Where a drone's arm folds, its leads cross from one metal half of the joint to the other. We need a liner for the opening in each half, so that the leads never bend over a metal edge.

Measure x from the joint face into the metal and z up from the arm's axis. The opening is 19 wide and 12.5 high with 3 mm corners, centred at z = 4.25. It runs through a 7.5 mm web, and its mouth at x = 0 has a 0.8 mm chamfer. The hinge axis lies level at x = 0, z = -10.5, and the arm folds down 85 degrees. Nothing may stand proud of the joint face, because the two halves close on each other.

At assembly a plug of 15.8 by 8.2 mm must pass; at one of its narrow sides both corners are cut off by 2.5 mm. In use there is an 8 mm sleeve of leads, which slides by up to 21 mm at each fold. Outdoors, -20 to 60 °C. 2,400 a year.

The leads need a smooth, rounded edge, and the plug leaves little room for one. I mould the liner in PA6, which slides well against a braided sleeve; 2,400 a year carry the tool.

The way through is 17 by 8.8 mm, so the plug passes with about 0.5 mm to spare in height after draft. I set it high in the opening. Roof and sides are then only about 1 mm thick, but the floor has 2.5 mm, enough to cut a ramp into it. The ramp has a radius of 8 mm and falls about 2 mm toward the joint face, on the side over which the leads bend when the arm drops.

The outside is 0.1 mm smaller than the opening all round, for adhesive. A flared end seats in the mouth's chamfer, stops the bush from going through and stays 0.2 mm behind the joint face. Half a degree of draft inside and out lets it leave the mould.

CAD program (FreeCAD, mm):

```python
"""Hinge bush."""

import math

import FreeCAD as App
import Part
from FreeCAD import Vector

JOINT_CORNER = 3
JOINT_WEB = 7.5
PASSAGE = (19, 12.5)
PASSAGE_Z = 4.25
PASSAGE_MOUTH = 0.8
LEAD_WAY, LEAD_WAY_Z, LEAD_RAMP_R, LEAD_RAMP_L, LEAD_RAMP_CORNER = (17, 8.8), 5, 8, 5.6, 0.6  # an XT60 plug passes the bush, and the folded leads lie on its ramp
HINGE_BUSH_PLAY = 0.1
HINGE_BUSH_SUNK = 0.2
HINGE_BUSH_EDGE = 0.3
HINGE_BUSH_DRAFT = 0.5


def rounded(x, z, size, corner, more=0):
    y, h, r = size[0] / 2 + more, size[1] / 2 + more, corner + more
    d = r * (1 - math.sqrt(0.5))

    def p(a, b):
        return Vector(x, a, z + b)

    return Part.Wire([
        Part.LineSegment(p(-y + r, -h), p(y - r, -h)).toShape(),
        Part.Arc(p(y - r, -h), p(y - d, -h + d), p(y, -h + r)).toShape(),
        Part.LineSegment(p(y, -h + r), p(y, h - r)).toShape(),
        Part.Arc(p(y, h - r), p(y - d, h - d), p(y - r, h)).toShape(),
        Part.LineSegment(p(y - r, h), p(-y + r, h)).toShape(),
        Part.Arc(p(-y + r, h), p(-y + d, h - d), p(-y, h - r)).toShape(),
        Part.LineSegment(p(-y, h - r), p(-y, -h + r)).toShape(),
        Part.Arc(p(-y, -h + r), p(-y + d, -h + d), p(-y + r, -h)).toShape(),
    ])


def passage(x, more=0):
    return rounded(x, PASSAGE_Z, PASSAGE, JOINT_CORNER, more)


def lead_way(x, more=0):
    return rounded(x, LEAD_WAY_Z, LEAD_WAY, JOINT_CORNER / 2, more)


seat, floor = PASSAGE_MOUTH - HINGE_BUSH_SUNK, LEAD_WAY_Z - LEAD_WAY[1] / 2
draft = math.tan(math.radians(HINGE_BUSH_DRAFT))
length = JOINT_WEB - 2 * HINGE_BUSH_SUNK

bush = Part.makeLoft([passage(HINGE_BUSH_SUNK, seat), passage(PASSAGE_MOUTH + HINGE_BUSH_PLAY, -HINGE_BUSH_PLAY)], True, True)
body = Part.makeLoft([
    passage(HINGE_BUSH_SUNK, -HINGE_BUSH_PLAY),
    passage(HINGE_BUSH_SUNK + length, -HINGE_BUSH_PLAY - length * draft),
], True, True)
bush = bush.fuse(body).removeSplitter()
bush = bush.cut(Part.makeLoft([lead_way(0), lead_way(JOINT_WEB, -JOINT_WEB * draft)], True, True))

# the inner rim of the end face
end = max(bush.Faces, key=lambda f: f.CenterOfMass.x)
rim = min(end.Wires, key=lambda w: w.BoundBox.DiagonalLength)
bush = bush.makeChamfer(HINGE_BUSH_EDGE, rim.Edges)

half = LEAD_WAY[0] / 2 - 2


def ramp_point(x):
    return Vector(x, -half, floor + 0.1 - LEAD_RAMP_R + math.sqrt(LEAD_RAMP_R ** 2 - (LEAD_RAMP_L - x) ** 2))


low, high = ramp_point(0), ramp_point(LEAD_RAMP_L)
top_low, top_high = Vector(0, -half, LEAD_WAY_Z), Vector(LEAD_RAMP_L, -half, LEAD_WAY_Z)
profile = Part.Wire([
    Part.Arc(low, ramp_point(LEAD_RAMP_L / 2), high).toShape(),
    Part.LineSegment(high, top_high).toShape(),
    Part.LineSegment(top_high, top_low).toShape(),
    Part.LineSegment(top_low, low).toShape(),
])
ramp = Part.Face(profile).extrude(Vector(0, 2 * half, 0))
ramp = ramp.makeFillet(LEAD_RAMP_CORNER, [e for e in ramp.Edges if isinstance(e.Curve, Part.Circle)])

result = bush.cut(ramp)
Part.show(result)
```
